Carpet fibres and grass must be kept out of the gears under each pod of a small drone, 240,000 covers a year. From the rotor axis on the pod's underside, a 23 mm gear reaches 3.5 mm down and its hub 4.6 mm, and a 5 mm pinion 13.2 mm inboard reaches 3.9 mm; the pod offers a 3.2 mm boss with a pilot for a 1.4 mm screw, 18.6 mm inboard and ending 3.7 mm down, and a 2.8 mm post 13.7 mm outboard, ending 3.1 mm down, with a 1.4 mm peg that reaches 5.8 mm. A step in the shell stands 22 mm inboard, and a screwdriver must still reach two pod screws, 7.6 mm to either side of the axis, with the cover on.

The outline follows the gears: a 26.2 mm circle round the large one, drawn out to an 8.4 mm lobe over pinion and screw, which ends at 21.6 mm, short of the step. At 6.1 mm deep with 1 mm walls, it leaves at least 0.35 mm round the teeth and 0.5 mm below the hub.

One screw is enough, because an ear at the outer end slips over the peg and bears on the post. The wall is notched there to let the post in. A notch of 3.8 mm, as wide as the ear, would leave a slit of about 0.65 mm on each side of the post, level with the teeth, where grass and fibres could get in, so the notch is only 2.8 mm wide. That leaves under 0.2 mm, which a single fine fibre can still pass. At the lobe, the screw's head sinks into a 3 mm well.

Two oval openings, 5.6 × 2.8 mm, stand under the pod screws and let the driver through. The rest of the floor is closed but for the holes of screw and peg: a full ring of six ovals, with round holes of 2.8 mm on the axis and under the meshing teeth, would let in fine fibres and thin blades of grass at six places that no driver needs. The driver's two openings would let them in as well, so each gets a peel-off label of 9 × 6 mm, which overlaps it by at least 1.6 mm all round. That makes 480,000 labels a year, and whoever peels one off to reach a screw must stick on a new one, or the way to the gears stays open.

ABS is tough enough for knocks. The walls have 1 degree of draft; the ear, the screw's boss and well, and the holes are drawn without any and need 0.5 degree, at most 0.03 mm a side, before the mould is made. The wall's outer face needs a change too, in a strip 0.3 mm wide over the ear on each side of the notch: the half of the mould that forms the inside must shape it, and there its draft runs 0.05 mm the wrong way. With 0.08 mm taken off at its upper edge, it leans 0.5 degree the right way. Everything then pulls straight, so the mould needs no slide.

The part in build123d (millimetres):

```python
"""Gear cover, as it sits under the pod: z = 0 lies on the rotor axis, 2.4 mm above the pod's underside, and x runs outboard."""

import math
from build123d import *

SUB = Mode.SUBTRACT
THIN = 1  # wall of the small covers
DRAFT = 1
BORE_DRAFT = 0.6
POD_FLOOR = -2.4
SMALL_CLEAR = 1.6
SMALL_WELL = 3
COVER_D, COVER_BOTTOM, LOBE_X, LOBE_D = 26.2, -8.5, -17.4, 8.4
COVER_SCREW_X, COVER_BOSS_END = -18.6, -6.1
COVER_SCREW_Z = COVER_BOSS_END - THIN
TIP_X = 13.7
TIP_EAR = 3.7
TIP_NOTCH = 2.8  # just lets the post in, and keeps grass out
TIP_STEP = -5.5
TIP_PEG = 1.4
OVAL_L, OVAL_W, OVAL_R, OVALS = 5.6, 2.8, 7, 2  # for the driver; a peel-off label of 9 x 6 covers each


def lean(height, angle=DRAFT):
    return abs(height) * math.tan(math.radians(angle))


def polar(radius, angle, z=0):
    return Vector(radius * math.cos(math.radians(angle)), radius * math.sin(math.radians(angle)), z)


def post(d, tip, root, draft=BORE_DRAFT, at=(0, 0)):
    """An upright post or core pin, d across at its tip and wider toward its root."""
    plane = Plane((*at, tip), x_dir=(0.94, 0.34, 0), z_dir=(0, 0, root - tip))
    if not draft:
        return Solid.make_cylinder(d / 2, abs(root - tip), plane)
    return Solid.make_cone(d / 2, d / 2 + lean(root - tip, draft), abs(root - tip), plane)


def slab(x0, x1, y0, y1, tip, root, draft=0):
    """An upright rib or pocket with these sides at its tip, wider toward its root."""
    more, way = 2 * lean(root - tip, draft), math.copysign(1, tip - root)
    plane = Plane(((x0 + x1) / 2, (y0 + y1) / 2, root), x_dir=(1, 0, 0), z_dir=(0, 0, way))
    face, reach = Face.make_rect(abs(x1 - x0) + more, abs(y1 - y0) + more, plane), Vector(0, 0, tip - root)
    return Solid.extrude_taper(face, reach, draft) if draft else Solid.extrude(face, reach)


def cover_form(wall):
    big, small = COVER_D / 2 - wall, LOBE_D / 2 - wall
    angle = math.degrees(math.acos((big - small) / LOBE_X))
    with BuildPart() as form:
        with BuildSketch(Plane.XY.offset(POD_FLOOR)):
            with BuildLine():
                a, b = (polar(big, s * angle) for s in (1, -1))
                c, d = (polar(small, s * angle) + Vector(LOBE_X, 0) for s in (1, -1))
                ThreePointArc(b, (big, 0), a)
                Line(a, c)
                ThreePointArc(c, (LOBE_X - small, 0), d)
                Line(d, b)
            make_face()
        extrude(amount=POD_FLOOR - COVER_BOTTOM - wall, dir=(0, 0, -1), taper=DRAFT)
        if not wall:
            fillet(form.edges().group_by(Axis.Z)[0], 0.7)
    return form.part


def cover_notch():
    return slab(TIP_X - 3, TIP_X + 3, -TIP_NOTCH / 2, TIP_NOTCH / 2, TIP_STEP, 0, DRAFT)


screw = (COVER_SCREW_X, 0)
with BuildPart() as cover:
    add(cover_form(0))
    add(cover_form(THIN) - post(SMALL_WELL + 2 * THIN, COVER_BOSS_END, COVER_BOTTOM, 0, screw), mode=SUB)
    add(post(TIP_EAR, COVER_BOTTOM, TIP_STEP, 0, (TIP_X, 0)))
    add([cover_notch(), post(TIP_PEG + 0.2, COVER_BOTTOM, TIP_STEP, 0, (TIP_X, 0))], mode=SUB)
    add([post(SMALL_WELL, COVER_SCREW_Z, COVER_BOTTOM, 0, screw), post(SMALL_CLEAR, COVER_BOSS_END, COVER_BOTTOM, 0, screw)], mode=SUB)
    with BuildSketch(Plane.XY.offset(COVER_BOTTOM)):
        with PolarLocations(OVAL_R, OVALS, 90):  # under the pod screws
            SlotOverall(OVAL_L, OVAL_W)
    extrude(amount=THIN, mode=SUB)

result = cover.part
```
